The ring finger of a prosthetic hand swings 82 degrees about this pin. The nylon frame holds it in three places, reamed in line to 2.97 mm: a lug from y = -2 to 2 mm, and two webs from 7.5 to 9.5 mm on either side. In the spaces between them run the finger's base and its lever, in holes of 3.1 mm. With the servo stalled and the fist closed, they load the pin with up to 150 N, at worst all in one space. Neighbouring fingers move past the webs, so nothing may stand out of them. A repair shop with hand tools must be able to draw the pin out toward +y. Fifty hands are built a year, for dry use.

A head or a clip would stand out of the webs, so the pin is plain and held by its fit: ground to 3.0 mm, it is 0.03 mm tight in lug and webs and runs freely in the 3.1 mm holes.

It is 18.5 mm long, from y = -9.2 to 9.3, and so ends just inside both webs. To draw it out, the +y end is tapped M1.6, 4 mm deep, over a 1.25 mm drill hole 5.5 mm deep. A screw and pliers then do the job. Both ends have 0.3 mm chamfers to start them in the holes.

The worst case is 150 N in the middle of a 5.5 mm space: 150 x 5.5 / 4 = 206 N mm, or about 80 MPa where the pin is bored. Stainless 303 yields above 200 MPa, and it drills and taps well. The pin is turned from bar and then ground.

The model, in FreeCAD:

```python
"""Ring knuckle pin."""

import FreeCAD as App
import Part
from FreeCAD import Vector

SHAFT = 3
KNUCKLE_PINS = [(-12.2, 21.5), (9.3, 18.5), (7, 16.5)]  # y of the tapped end from the knuckle, and length
PULL_THREAD, PULL_DRILL = (1.6, 4), (1.25, 5.5)  # size and depth: an M1.6 screw draws the pin out

length = KNUCKLE_PINS[1][1]

# Plain, and pressed into lug and webs; z = 0 is its tapped end
pin = Part.makeCylinder(SHAFT / 2, length, Vector(0, 0, -length))
pin = pin.makeChamfer(SHAFT / 10, [e for e in pin.Edges if isinstance(e.Curve, Part.Circle)])
for d, depth in (PULL_THREAD, PULL_DRILL):
    pin = pin.cut(Part.makeCylinder(d / 2, depth, Vector(0, 0, -depth)))

result = pin
Part.show(result)
```
